- The user presses this ring with a finger to free a 6 mm hose from its fitting.
- Datum: the outer face of the metal ring that guides it. That ring's bore is 8.0 mm down to 3.85 mm, then 8.45 mm down to 5.4 mm.
- Below it lie six spring claws, 1.3 mm wide at the bend, that grip the hose. Their bends begin 4.2 mm from the axis, and the claws' seat is 5.65 mm below the datum. Pressed home, this part must reach 0.35 mm past that seat to open them.
- Travel: 1 mm. It may turn freely, but must not fall out.
- A press on one side only must still open all six claws.
- The hose, up to 6.15 mm across, goes through the middle.
- It is fitted last, from outside.
- Oil on the fingers, 0 to 60 °C; 5,000 a year.

It has to snap in through a metal bore, slide without grease and show where to press. Moulded acetal does all three in one piece.

The flange is an oval, 13.4 by 10.8 mm, so a finger finds an edge beyond the round fitting. The shank below it is 6.3 mm long. Pressed home, it reaches 6.0 mm down and 0.3 mm stays free under the flange, so a one-sided press can't bottom there before every claw is open.

The neck is 7.9 mm and the barb 8.35 mm across; both are guided with 0.1 mm of play. The barb must shrink by 0.175 mm a side to pass the 8 mm bore, so four slits, 4 mm long, part the shank's end into fingers. Each slit is 1 mm wide.

The nose is a blunt cone of 80 degrees included angle, its flank 50 degrees from the flat end, that bears on the claws' bends without wedging between them. The bore is 6.25 mm at the nose and widens outward by half a degree, which also draws it off the core.

CAD program (CadQuery, mm):

```python
"""Release ring.

z runs outward from the underside of the oval flange. That underside stands 1.3 mm outside
the guide ring's outer face at rest, and 0.3 mm outside it when pressed home.
claw_z, guide_ring_z and release_z count outward from the fitting's shoulder, 13.3 mm below that face.
"""

import math
import cadquery as cq

fitting_d = 10.5
fitting_len = 12.7
seal_z = 2.1
gland_len = 2.8
back_len = 2.35
back_spigot_len = 0.4
back_ring_z = seal_z + gland_len + back_spigot_len
claw_z = back_ring_z + back_len
claw_t, claw_end_play = 0.15, 0.1
guide_flange_t = 0.6
guide_ring_z = claw_z + claw_t + claw_end_play
guide_ring_len = fitting_len + guide_flange_t - guide_ring_z
guide_bore_d, guide_room_d, guide_room_len = 8, 8.45, 1.55
release_travel = 1
release_clear = 0.3  # left under the flange when the claws are fully open, so that a press on one side opens them all
release_z = guide_ring_z + guide_ring_len + release_travel + release_clear
release_long, release_short, release_t, release_edge = 13.4, 10.8, 1.5, 0.3
release_bore_d, release_draft = 6.25, 0.5  # at the nose; it widens toward the mouth
release_play = 0.1  # of the neck and of the barb, which both guide it
release_neck_d = guide_bore_d - release_play
barb_d = guide_room_d - release_play  # snaps through the guide ring once
nose_d, nose_angle = 7.25, 50  # a cone that bears on the claws' bends, too blunt to wedge between them
slits, slit_w, slit_len = 4, 1, 4  # part the barb into fingers that bend; each is narrower than a claw and ends inside the guide ring
nose_reach = 0.35  # pressed home, the nose stands this far past the claws' seat
release_len = release_z - release_travel - claw_z + nose_reach
barb_z = guide_ring_z + guide_room_len - release_z
edge = 0.2


def tan(degrees):
    return math.tan(math.radians(degrees))


release_mouth_r = release_bore_d / 2 + (release_len + release_t) * tan(release_draft)

cone = (barb_d - nose_d) / 2 * tan(nose_angle)
slit = (
    cq.Workplane("YZ")
    .center(0, -release_len)
    .slot2D(2 * slit_len, slit_w, 90)
    .extrude(barb_d)
)

# Oval flange for the finger
flange = (
    cq.Workplane("XY")
    .ellipse(release_long / 2, release_short / 2)
    .extrude(release_t)
    .edges(">Z")
    .fillet(release_edge)
)

# Neck, barb and the nose that opens the claws
neck = (
    cq.Workplane("XZ")
    .moveTo(0, edge)
    .lineTo(0, -release_len)
    .lineTo(nose_d / 2, -release_len)
    .lineTo(barb_d / 2, cone - release_len)
    .lineTo(barb_d / 2, barb_z)
    .lineTo(release_neck_d / 2, barb_z)
    .lineTo(release_neck_d / 2, -release_edge)
    .tangentArcPoint((release_neck_d / 2 + release_edge, 0), relative=False)
    .lineTo(fitting_d / 2 - edge, 0)
    .lineTo(fitting_d / 2 - edge, edge)
    .close()
    .revolve(360, (0, 0, 0), (0, 1, 0))
)

# Bore for the tube
bore = (
    cq.Workplane("XZ")
    .polyline([
        (0, -release_len),
        (release_bore_d / 2, -release_len),
        (release_mouth_r, release_t - edge / 2),
        (release_mouth_r + edge / 2, release_t),
        (0, release_t),
    ])
    .close()
    .revolve(360, (0, 0, 0), (0, 1, 0))
)
ring = flange.union(neck).cut(bore)

# Slits between the fingers, round at the root
for i in range(slits):
    ring = ring.cut(slit.rotate((0, 0, 0), (0, 0, 1), i * 360 / slits))

result = ring
```
